Design a nail clipper's grip, which also catches the clippings. It slides on from the tail and off with a pull of 5 to 15 N. Heights: from the lower jaw's underside; lengths: from the post's axis.

- **Lower jaw:** straight, 2.3 mm thick, 13.8 mm wide to 53 mm back, then 10.8 mm. Its round tail has a 3.6 mm hole 61 mm back. In front it turns up to the cutting edge, 4.3 mm high and 6.7 mm ahead of the post's axis.
- **Upper jaw:** 2.3 mm thick, lying on that tail and sharing its hole. From 47 to 10 mm back its underside climbs to 8.5 mm. It is 13.8 mm wide to 25 mm back and 10.8 mm from 29 mm.
- **Post head:** 8.5 mm across, 1.7 mm deep, below the lower jaw.
- **Lever:** sweeps round at 10.8 mm.
- **File:** 13.2 x 45 x 0.55 mm, sides bowed 0.9 mm, glued flush underneath.

Limits: 35 mm wide, 90 mm back. Grip load: 100 N. 200,000 a year.

ABS, injection moulded, gives channel, rails and snap in one piece.

The channel is 14.1 mm wide at the floor, 0.15 mm clear of the lower jaw on each side. Its walls rise 10 mm, so they overlap the open upper jaw and pass 0.8 mm under the lever. Two pairs of rails hook over the lower jaw with 0.3 mm of play. They stand 11.2 mm apart, so the upper jaw's narrow tail passes between them.

A deck covers the tails. Two slots free a tongue in it, 6.6 mm wide and 1.2 mm thick, whose pip drops 0.5 mm into the tail hole. The pip's 50° back lets go at an estimated 8 N.

Openings below rails and tongue save slides in the mould. The floor is 1.8 mm thick, which gives depth for the post head and leaves 1.15 mm above the file. Outside it flares to a 27.5 mm ring, and pockets core its thick flanks.

CAD program (build123d, mm):

```python
"""Case. The post stands on the z axis and the jaws point to +y; z = 0 is the case's underside, 1.8 mm below the lower jaw's."""

from math import radians, tan
from build123d import *

LEAF_T = 2.3  # thickness of a jaw, here called a leaf
LEAF_W = 13.8
UPPER_NECK = -25
NECK_L = 4
TAIL_Y = -61
TAIL_HOLE = 3.6
CASE_FRONT, RING_Y, RING_R = 6.6, -68.75, 13.75
WAIST, FLANK_ANGLE = (9.85, -11), 7.7  # the flank runs from the waist into the tail ring at this angle
TIP = (7.95, 6.8)  # blunt enough for the melt to fill it
CASE_H, CASE_PARTING, CASE_DRAFT, TIP_R, TIP_LEAN = 11.8, 8.5, 1, 3, 4
CHANNEL_W, CHANNEL_DRAFT = 14.1, 0.5  # at the floor; no clipping passes between wall and leaf
RIM_X, RIM_R = 7.7, 0.5  # where the flat rim of a wall ends, and the round on its inner edge
FLOOR_T, PLAY, CORNER_R = 1.8, 0.3, 0.35  # the lower leaf lies on the floor; the play is under rails and deck
FLOOR_Y, FLOOR_R, FLOOR_LEAD = -5.5, 1.5, (2, 0.9)  # the floor ends in a ramped lip behind the post's head
RAIL_X, RAIL_LEAD = 5.6, (4, 1.5)  # the rails hook over the lower leaf; length and rise of the ramp under their noses
FRONT_RAIL, REAR_RAIL = ((4.5, 2.1), (-14, 1.5), 0.5), ((UPPER_NECK - PLAY, 4.4), (-46, 1.2), NECK_L)
DECK_T, DECK_Y, DECK_LEAD = 1.2, (-57.5, -71.3), (1.1, 0.6)  # thickness, front edge and its lead-in
SLOT_X, SLOT_W, SLOT_END = 3.9, 1.2, -70
PIP_H, PIP_LEAD, PIP_HOLD = 0.8, 30, 50  # it sits on the rim of the tail hole; slopes of its front and back, for about 8 N off and less on
WINDOW = [(4.7, -70.2), (4.7, -64), (5.8, -62.2), (5.8, -56.8)]  # its shoulders stop the leaf tails
POCKET, POCKET_H, POCKET_R = [(8.4, -69.4), (11.4, -69.4), (9.5, -43), (8.2, -43)], 9, 0.6  # cores out the flank
RIB_T, RIB_PITCH, RIB_STEP, RIB_ROOT, RIB_R = 1.7, 3.8, 2.5, 8.2, 0.6  # finger ribs under the tail
FILE = (13.2, 45, 0.9, 0.1, 2)  # width, length, bow of the sides, bow of the ends, corner radius
FILE_Y, FILE_T, FILE_PLAY, GLUE = -32.8, 0.5, 0.25, 0.1
TOOTH_H = 0.1
LOWER_Z = FLOOR_T
JOINT_Z = LOWER_Z + LEAF_T
FILE_H = FILE_T + TOOTH_H / 2
FILE_Z = FILE_H + GLUE
RAIL_Z = JOINT_Z + PLAY
DECK_Z = JOINT_Z + LEAF_T + PLAY
ON_BASE = (Align.CENTER, Align.CENTER, Align.MIN)


def both_sides(points):
    """A closed outline from the points of its +x side."""
    return [*points, *((-x, y) for x, y in reversed(points))]


def cushion(width, length, side_bow, end_bow, radius, grow=0):
    """A rectangle with bowed sides and round corners."""
    corners = both_sides([(width / 2 - side_bow + grow, way * (length / 2 - end_bow + grow)) for way in (1, -1)])
    with BuildSketch() as outline:
        with BuildLine():
            for k, bow in enumerate((side_bow, end_bow) * 2):
                SagittaArc(corners[k], corners[(k + 1) % 4], bow)
        make_face()
        fillet(outline.vertices(), radius + grow)
    return outline.sketch


def drafted(sketch, height, angle=CASE_DRAFT):
    """A prism on a level sketch, whose sides lean in as they rise."""
    with BuildPart() as prism:
        extrude(sketch, amount=height, dir=(0, 0, 1))
        draft(prism.faces().filter_by(Axis.Z, reverse=True), Plane.XY.offset(sketch.center().Z), angle)
    return prism.part


def case_section(half):
    """Across the case where it is 2 x half wide: the flank bulges from a flat rim and tucks in toward the base."""
    bulge, lean = half - RIM_X, tan(radians(1.5 * CASE_DRAFT))
    upper, lower = 0.6 * (CASE_H - CASE_PARTING), 0.8 * CASE_PARTING
    base = half - 0.2 * bulge - 0.2
    with BuildSketch() as section:
        with BuildLine():
            Bezier((half, CASE_PARTING), (half - lean * upper, CASE_PARTING + upper), (RIM_X + 0.5 * bulge, CASE_H), (RIM_X, CASE_H))
            Bezier((half, CASE_PARTING), (half - lean * lower, CASE_PARTING - lower), (base + 0.12 * bulge, 0), (base, 0))
            Polyline((RIM_X, CASE_H), (0, CASE_H), (0, 0), (base, 0))
        make_face()
    return section.sketch


def case_channel():
    """The room for the leaves, open to the top and the front."""
    length, drop = FLOOR_LEAD
    with BuildSketch(Plane.XY.offset(FLOOR_T)) as floor:
        SlotCenterPoint((0, 0), (0, RING_Y), CHANNEL_W)
    with BuildPart() as channel:
        add(drafted(floor.sketch, CASE_H, -CHANNEL_DRAFT))
        fillet(channel.edges().group_by(Axis.Z)[0], (CHANNEL_W - LEAF_W) / 2)
        with BuildSketch(Plane.YZ.shift_origin((0, FLOOR_Y, FLOOR_T))):
            Polygon((-length, 0), (length / 2, -1.5 * drop), (length / 2, 0), align=None)
        extrude(amount=RAIL_X, both=True)
    return channel.part


def underpass(sketch, z, front, lead, angle=CHANNEL_DRAFT):
    """The opening under a rail or the deck, whose underside lies at z and ramps up to its front edge."""
    length, rise = lead
    with BuildPart() as opening:
        add(drafted(sketch, z + rise + 2, angle))
        with BuildSketch(Plane.YZ):
            Polygon((RING_Y - RING_R, z), (front - length, z), (front, z + rise), (RING_R, z + rise),
                    (RING_R, CASE_H), (RING_Y - RING_R, CASE_H), align=None)
        extrude(amount=RING_R, both=True, mode=Mode.SUBTRACT)
    return opening.part


def case_hollows():
    """All that is open to the underside, so that the mould needs no slides."""
    below, lean = Plane.XY.offset(-1), tan(radians(CASE_DRAFT))
    inner, mouth = RAIL_X - PLAY, CHANNEL_W / 2 + 0.12
    (nose, _), (front_end, _), _ = FRONT_RAIL
    (rear_nose, _), (rear_end, _), _ = REAR_RAIL
    with BuildSketch(below) as opening:  # round the post's head and under the front rails
        Polygon(*both_sides([(inner, FLOOR_Y), (inner, front_end - PLAY), (mouth, front_end - PLAY), (mouth, 2 * CASE_FRONT)]), align=None)
        fillet(opening.vertices().group_by(Axis.Y)[1], FLOOR_R)
        fillet(opening.vertices().group_by(Axis.Y)[0], PLAY / 2)
    with BuildSketch(below) as slit, Locations((inner, rear_end - PLAY)):  # under a rear rail
        RectangleRounded(mouth - inner, rear_nose - rear_end + 2 * PLAY, PLAY / 2, align=Align.MIN)
    with BuildSketch(below) as window:  # under the tongue
        Polygon(*both_sides(WINDOW), align=None)
        fillet(window.vertices(), CORNER_R)
    with BuildSketch(below) as pocket:
        Polygon(*POCKET, align=None)
        fillet(pocket.vertices(), POCKET_R)
    with BuildSketch(Plane.XY.offset(RIB_ROOT)) as relief:  # keeps the ribs back from the ring's opening
        with Locations((0, RING_Y)):
            Circle(RIM_X)
        split(bisect_by=Plane.XZ.offset(1 - DECK_Y[1]))

    with BuildPart() as hollows:
        add(drafted(pocket.sketch, POCKET_H + 1))
        fillet(hollows.edges().group_by(Axis.Z)[-1], CORNER_R)
        add(underpass(slit.sketch, RAIL_Z, rear_nose, RAIL_LEAD))
        mirror(about=Plane.YZ)
        add(underpass(opening.sketch, RAIL_Z, nose, RAIL_LEAD))
        add(underpass(window.sketch, DECK_Z, DECK_Y[0], DECK_LEAD, CASE_DRAFT))
        add(drafted(relief.sketch, -RIB_ROOT))
        with BuildSketch(Plane.YZ) as comb:  # leaves two ribs that step up to the tail
            end = RING_Y - RING_R - 2
            Polygon(*[(DECK_Y[1] + (DECK_Z - z) * lean, z) for z in (-1, RIB_ROOT)], (end, RIB_ROOT), (end, -1), align=None)
            with Locations([(DECK_Y[1] - k * RIB_PITCH + RIB_T / 2, k * RIB_STEP) for k in (1, 2)]):
                Trapezoid(RIB_T, RIB_ROOT, 90 + CASE_DRAFT, align=ON_BASE[1:], mode=Mode.SUBTRACT)
            fillet(comb.vertices().filter_by_position(Axis.Y, 1, RIB_ROOT + 1), RIB_R)
        extrude(amount=RING_R + 2, both=True)
        with BuildSketch(Plane((0, FILE_Y, FILE_Z))):
            add(cushion(*FILE, grow=FILE_PLAY))
        extrude(amount=-1)
    return hollows.part


def rails(front, back, sweep):
    """A pair, each on its wall, before their noses are ramped."""
    with BuildPart() as pair:
        with BuildSketch(Plane.XY.offset(RAIL_Z), mode=Mode.PRIVATE) as plan:
            Polygon((RAIL_X, back[0]), (RIM_X, back[0]), (RIM_X, front[0]), (CHANNEL_W / 2, front[0]), (RAIL_X, front[0] - sweep), align=None)
        add(drafted(plan.sketch, front[1] + 1, CHANNEL_DRAFT))
        with BuildSketch(Plane.YZ.shift_origin((0, 0, RAIL_Z))):
            Polygon((back[0] - 1, -1), (front[0] + 1, -1), (front[0] + 1, front[1]), (back[0] - 1, back[1]), align=None)
        extrude(amount=RING_R, mode=Mode.INTERSECT)
        mirror(about=Plane.YZ)
    return pair.part


ring = CenterArc((0, RING_Y), RING_R, 0, FLANK_ANGLE)
flank = TangentArc(ring @ 1, WAIST, tangent=ring % 1)
side = ring + flank + TangentArc(WAIST, TIP, tangent=flank % 1)
with BuildPart() as case:
    # Flaring flanks and the round tail
    for k in range(17):
        point = side @ (k / 16) ** 2
        with BuildSketch(Plane.XZ.offset(-point.Y)):
            add(case_section(point.X))
            mirror(about=Plane.YZ)
    loft()
    with BuildSketch(Plane.XZ.offset(-RING_Y)):
        add(case_section(RING_R))
    revolve(axis=Axis((0, RING_Y, 0), (0, 0, -1)), revolution_arc=180)
    add(case_channel(), mode=Mode.SUBTRACT)
    fillet([e for e in case.edges(Select.NEW) if e.center().Z > CASE_H - 0.01], RIM_R)
    with BuildSketch(Plane.YZ) as profile:  # rounded tips
        back, heights = RING_Y - RING_R - 1, (-0.5, CASE_PARTING, CASE_H + 0.5)
        front = [(CASE_FRONT - abs(z - CASE_PARTING) * tan(radians(TIP_LEAN)), z) for z in heights]
        Polygon(*front, (back, heights[-1]), (back, heights[0]), align=None)
        fillet(profile.vertices().sort_by(Axis.X)[2:4], TIP_R)
    extrude(amount=RING_R + 1, both=True, mode=Mode.INTERSECT)

    # Deck over the leaf tails, and rails over the lower leaf
    with BuildSketch(Plane.XY.offset(DECK_Z + DECK_T)):
        Polygon(*both_sides([(RIM_X, DECK_Y[1] - 0.5), (RIM_X, DECK_Y[0])]), align=None)
    extrude(amount=-DECK_Z, taper=-CASE_DRAFT)
    fillet([e for e in case.edges(Select.NEW) if e.center().Z > DECK_Z], CORNER_R)
    add([rails(*FRONT_RAIL), rails(*REAR_RAIL)])
    add(case_hollows(), mode=Mode.SUBTRACT)

    # Two slots free the tongue, whose pip snaps into the hole in the leaf tails
    with BuildSketch(Plane.XY.offset(DECK_Z)), Locations((-SLOT_X, DECK_Y[0]), (SLOT_X, DECK_Y[0])):
        SlotOverall(2 * (DECK_Y[0] - SLOT_END), SLOT_W, rotation=90)
    extrude(amount=DECK_T, mode=Mode.SUBTRACT)
    for z in (DECK_Z - PIP_H, DECK_Z):
        ahead, behind = (TAIL_HOLE / 2 + (z - DECK_Z + PLAY) / tan(radians(slope)) for slope in (PIP_LEAD, PIP_HOLD))
        with BuildSketch(Plane((0, TAIL_Y + (ahead - behind) / 2, z))):
            Circle((ahead + behind) / 2)
    loft()

result = case.part
```
